The foot of a walking exoskeleton is an aluminium plate with upturned sides, on which the wearer stands in ordinary shoes. It needs a tread underneath.

- Flat underside: 112 mm wide and 283 mm long, with corner radii of 30 mm at the heel and 24 mm at the toe. Six openings of 38 x 36 mm go through it.
- The floor lies 6 mm below the plate.
- Load: up to 1,250 N on one foot, with a heel strike at every step.
- Dry indoor floors, no marks and no slipping.
- Left and right are alike; 80 a year.

The tread must grip and soften each heel strike, which natural rubber does well on a dry floor. It must be a non-marking grade, because ordinary black sheet is filled with carbon black and can leave streaks. I cut it from 6 mm sheet, so it fills the given height with no further work.

The outline follows the flat underside exactly: no lip to trip on, and no bare metal to scratch the floor. Between its openings the plate bears on about 23,000 mm². With the foot flat, 1,250 N presses only 0.05 MPa there, so the rubber hardly sinks.

It has no holes. It closes the plate's openings from below, and is glued to all the metal between them. With no profile and equal sides, the same piece fits either foot.

The model, in FreeCAD:

```python
"""Sole."""

import FreeCAD as App
import Part
from FreeCAD import Vector

GAUGE_10 = 3.42
FOOT_HALF = 64
FOOT_BEND = 4.5
SOLE_T = 6
TOE = -205
HEEL = 78
RAIL_IN = FOOT_HALF - GAUGE_10
TOE_R = 24


def upright_edges(shape):
    return [e for e in shape.Edges if abs(e.CenterOfMass.z - SOLE_T / 2) < 0.01]


def make_sole():
    half = RAIL_IN - FOOT_BEND
    sole = Part.makeBox(2 * half, HEEL - TOE, SOLE_T, Vector(-half, TOE, 0))
    sole = sole.makeFillet(30, [e for e in upright_edges(sole) if e.CenterOfMass.y > 0])
    return sole.makeFillet(TOE_R, [e for e in upright_edges(sole) if e.CenterOfMass.y < 0])


result = make_sole()
Part.show(result)
```
